In the vaporizer, a round chamber stands on a heated plate and has to come off for cleaning. Please design the flange at its foot.

All sizes are from the chamber's axis. The chamber's wall is a stainless tube, 129 mm outside and 2 thick, welded on top of this part. The plate below is 140 square. It has a dish of 112 diameter, and round it an O-ring groove with a mean diameter of 124, 5.4 wide and 3 deep, for a 4 mm cord. Its four M5 threads lie at 52 by 52.

Lagging 3.5 thick is wrapped round the tube. The plate runs at 130 °C, and the chamber holds peroxide vapour at 0.05 bar. We build 120 a year.

What matters is even pressure on the O-ring between four screws that stand 104 mm apart. Vapour pressure itself is small: 0.005 MPa on 13 150 mm² is 66 N, or 16 N per screw.

So the flange is stiff and plain: 5 mm stainless, laser-cut, with no machining. Against 2 mm sheet it is about 15 times stiffer in bending. It seats metal to metal on the plate, which squeezes the 4 mm cord to 3.

Its ring runs from 114 to 134 in diameter. That covers the groove with 2.3 mm to spare on each side, stays clear of the dish, and leaves a 2.5 mm step outside the tube for the weld.

Four ears, 16 wide, reach out to the screws, with 5 mm fillets at their roots. The screws sit 73.5 from the axis, so their heads clear the lagging.

The model, in CadQuery:

```python
"""Chamber foot."""

import math
import cadquery as cq

CLEAR = {3: 3.4, 4: 4.5, 5: 5.5, 6: 6.6, 8: 9}  # ISO 273 clearance holes
DISH_D = 112
TIE = 52
CHAMBER_FOOT_D, CHAMBER_FOOT_T, CHAMBER_EAR = 134, 5, 16

foot = cq.Workplane("XY").circle(CHAMBER_FOOT_D / 2).extrude(CHAMBER_FOOT_T)
for turn in (45, 135):
    ears = (
        cq.Workplane("XY")
        .slot2D(2 * math.hypot(TIE, TIE) + CHAMBER_EAR, CHAMBER_EAR, turn)
        .extrude(CHAMBER_FOOT_T)
    )
    foot = foot.union(ears)


def at_ear_root(edge):
    """Whether an upright edge is where an ear meets the ring."""
    c = edge.Center()
    return abs(math.hypot(c.x, c.y) - CHAMBER_FOOT_D / 2) < 0.01 and abs(c.y) > 1


foot = foot.edges("|Z").filter(at_ear_root).fillet(5)
foot = (
    foot.faces(">Z").workplane(origin=(0, 0, 0))
    .circle(DISH_D / 2 + 1)
    .cutThruAll()
)
foot = (
    foot.faces(">Z").workplane(origin=(0, 0, 0))
    .rarray(2 * TIE, 2 * TIE, 2, 2)
    .hole(CLEAR[5])
)

result = foot
```
